The axle joins the two driven wheels of a 330 g robot car. Measure y left from the car's middle.

Each wheel has a blind 1.95 bore that starts at y = ±26 and is 7.7 deep. The last 3.5 of it has a key face 0.575 from the axis. A driving gear sits on the left: its back is at y = 19.2, its bore 1.95, with the same key face from y = 20.2 to its end at 25.45. This gear's hub turns in the gearbox cover and is the left bearing.

The right bearing is a 2.1 plastic bore from y = -25.75 to -22.75. Another 2.1 bore sits at y = 10.5 to 14.4, and a loose gear spins on the axle between 14.6 and 19.

Torque reaches 81 mNm when the motor stalls. A hand on the car loads each wheel with 10 N at y = ±30.5. Dry rooms, no paint or oil, 3,000 a year.

Every bore suits a 2 mm shaft, either pressed by 0.05 or running with 0.1 of play. So the axle is plain ground wire of stainless 303, 67.4 long, faced and chamfered. Nothing is turned down, and the loose gear and the two 2.1 bores run on the ground surface.

Two flats, 0.6 from the axis, do the driving. The right one is 4.2 long, enough for the wheel's key and 0.7 to spare. The left one is 13.5 long and serves gear and wheel together; it begins at y = 20.2, and its end is the stop that places the gear. Both are milled in one holding, so they line up.

The weakest place is the flatted section where the left bearing ends. There 10 N x 5.05 = 50 N·mm acts on a modulus of about 0.55 mm³: 92 MPa. In torsion, a 1.6 circle inside the same section would see 101 MPa. Both are within this steel's strength.

The model, in FreeCAD:

```python
"""Rear axle. Plain where it runs; one flat drives the right wheel, the other the axle gear and the left wheel.

It lies along z: its right end, at y = -33.7 in the car, is z = 0, and +z is to the left."""

import FreeCAD as App
import Part
from FreeCAD import Vector

RIM_W = 9
REAR_HALF_TRACK = 30.5
LEAD_IN = 0.2
SHAFT_D, AXLE_FLAT = 2, 0.6  # flats are measured from the axis
WHEEL_BORE_DEPTH, WHEEL_KEY_L = 7.7, 3.5  # the axle stops on the bore's floor
AXLE_L = 2 * (REAR_HALF_TRACK - RIM_W / 2 + WHEEL_BORE_DEPTH)
CLUSTER_L = 4.4
FIRST_GEAR_Y, GEAR_GAP = 12.3, 0.2  # the gap is at each end of each gear
GEAR_STEP = (CLUSTER_L + GEAR_GAP) / 2
AXLE_GEAR_Y = FIRST_GEAR_Y + 3 * GEAR_STEP
AXLE_GEAR_ROUND_L = 1  # its bore's key begins so far in, and stops on the end of the axle's flat
POT_SHAFT_D = 4


def flat_on(flat, z0, z1):
    """What a flat toward +x takes off a shaft, or its key off a bore."""
    return Part.makeBox(POT_SHAFT_D, POT_SHAFT_D, z1 - z0, Vector(flat, -POT_SHAFT_D / 2, z0))


def plain_shaft(length):
    pin = Part.makeCylinder(SHAFT_D / 2, length)
    ends = [e for e in pin.Edges if isinstance(e.Curve, Part.Circle)]
    return pin.makeChamfer(LEAD_IN, ends)


AXLE_FLATS = [(0, WHEEL_KEY_L + 0.7), (AXLE_L / 2 + AXLE_GEAR_Y + AXLE_GEAR_ROUND_L, AXLE_L)]

axle = plain_shaft(AXLE_L)
for start, end in AXLE_FLATS:
    axle = axle.cut(flat_on(AXLE_FLAT, start, end))

result = axle
Part.show(result)
```
